Body of a 230 V control box on a tilting machine head; separate 2 mm plates close its left and right ends.

- Datum: middle of the rear face; x right, y up, z forward (mm).
- Head: four M6 screws at x -12 and 78, y -8 and 47.
- Front panel: 212 x 140, centred, on a foam seal; six M4 screws at x 0 and ±99, y ±62.5, into 7 mm square nuts. Its parts reach back 30 from the box's front.
- Power supply: top at z 47; 4.2 mm standoffs at x -71.8 and 43.8, y -20.4 and 44.4.
- Speed board: 48 x 108, put in from the front; 4.2 mm standoffs at x 59 and 97, y ±49.
- Rear studs: M4 at (-85, -50), (-67, -50), (0, -50); M3 at (-94, 30).
- Bottom studs: M4 at x -45, z 78 and x 5, z 66.
- Tilts from -2 to 105°, among spatter and grinding dust. It must be earthed.
- 600 a year.

One strip of 2 mm DC01 steel, laser-cut and folded, makes back, top, bottom and two front lips. Steel can be earthed, and it welds to the end plates, which closes the box against dust. It is powder coated after welding.

- **Length and height.** 208 mm plus two 2 mm ends gives the panel's 212 mm; the height is its 140 mm.
- **Depth.** 99 mm. The supply reaches 47 mm and the panel's parts take 30 mm, which leaves 22 mm between them for wiring.
- **Lips.** 15 mm each. They leave an opening of 110 mm, so the 108 mm board just passes, and there is flat metal for the 7 mm weld nuts and the seal.
- **Lip holes.** Their edges lie 1.25 mm from the start of the bend, where folding would pull them out of shape. They are drilled afterwards.
- **Other holes.** Those in back and bottom are cut in the flat sheet, at the places of the screws, standoffs and studs.

The model, in build123d:

```python
"""Control box. Back, top and bottom, with lips for the panel; both ends are welded on all round and dressed."""

from build123d import *

BOX_L = 212
BOX_H = 140
BOX_D = 99
BOX_T = 2
LIP = 15
PANEL_GRID = (99, 125)
PANEL_M = 4
BOX_SCREWS, BOX_M = [(x, y) for x in (-12, 78) for y in (-8, 47)], 6
SUPPLY_AT = (-14, 12)
SUPPLY_GRID = (115.6, 64.8)
BOARD_AT = (78, 0)
BOARD_GRID = (38, 98)
EARTH_STUDS = [(-85, -50), (-67, -50)]
EARTH_M = 4
STANDOFF_D = 4.2
BLOCK_AT = (-94, 30)
BLOCK_M = 3
BACK_CLIP, BOTTOM_STUDS = (0, -50), [(-45, 78), (5, 66)]  # along the bottom and from the back: for the panel's earth and the pedal cord's clip
CLEAR = {3: 3.4, 4: 4.5, 5: 5.5, 6: 6.6, 10: 11}


def grid(size, nx=2):
    return [(size[0] * (i - (nx - 1) / 2), size[1] * j) for i in range(nx) for j in (-0.5, 0.5)]


STANDOFFS = [Vector(centre) + p for centre, size in ((BOARD_AT, BOARD_GRID), (SUPPLY_AT, SUPPLY_GRID)) for p in grid(size)]

with BuildPart() as box:
    with BuildSketch(Plane.YZ):
        with Locations((0, BOX_D / 2)):
            RectangleRounded(BOX_H, BOX_D, 2 * BOX_T)
            RectangleRounded(BOX_H - 2 * BOX_T, BOX_D - 2 * BOX_T, BOX_T, mode=Mode.SUBTRACT)
            Rectangle(BOX_H - 2 * LIP, BOX_D, align=(Align.CENTER, Align.MIN), mode=Mode.SUBTRACT)
    extrude(amount=BOX_L / 2 - BOX_T, both=True)
    with Locations((0, 0, BOX_D)), Locations(grid(PANEL_GRID, 3)):
        Hole(CLEAR[PANEL_M] / 2, BOX_T)
    with Locations(BOX_SCREWS):
        Hole(CLEAR[BOX_M] / 2, BOX_T)
    with Locations(STANDOFFS):
        Hole(STANDOFF_D / 2, BOX_T)
    with Locations(*EARTH_STUDS, BACK_CLIP, *[Pos(x, -BOX_H / 2, z) * Rot(90, 0, 0) for x, z in BOTTOM_STUDS]):
        Hole(EARTH_M / 2, BOX_T)
    with Locations(BLOCK_AT):
        Hole(BLOCK_M / 2, BOX_T)

result = box.part
```
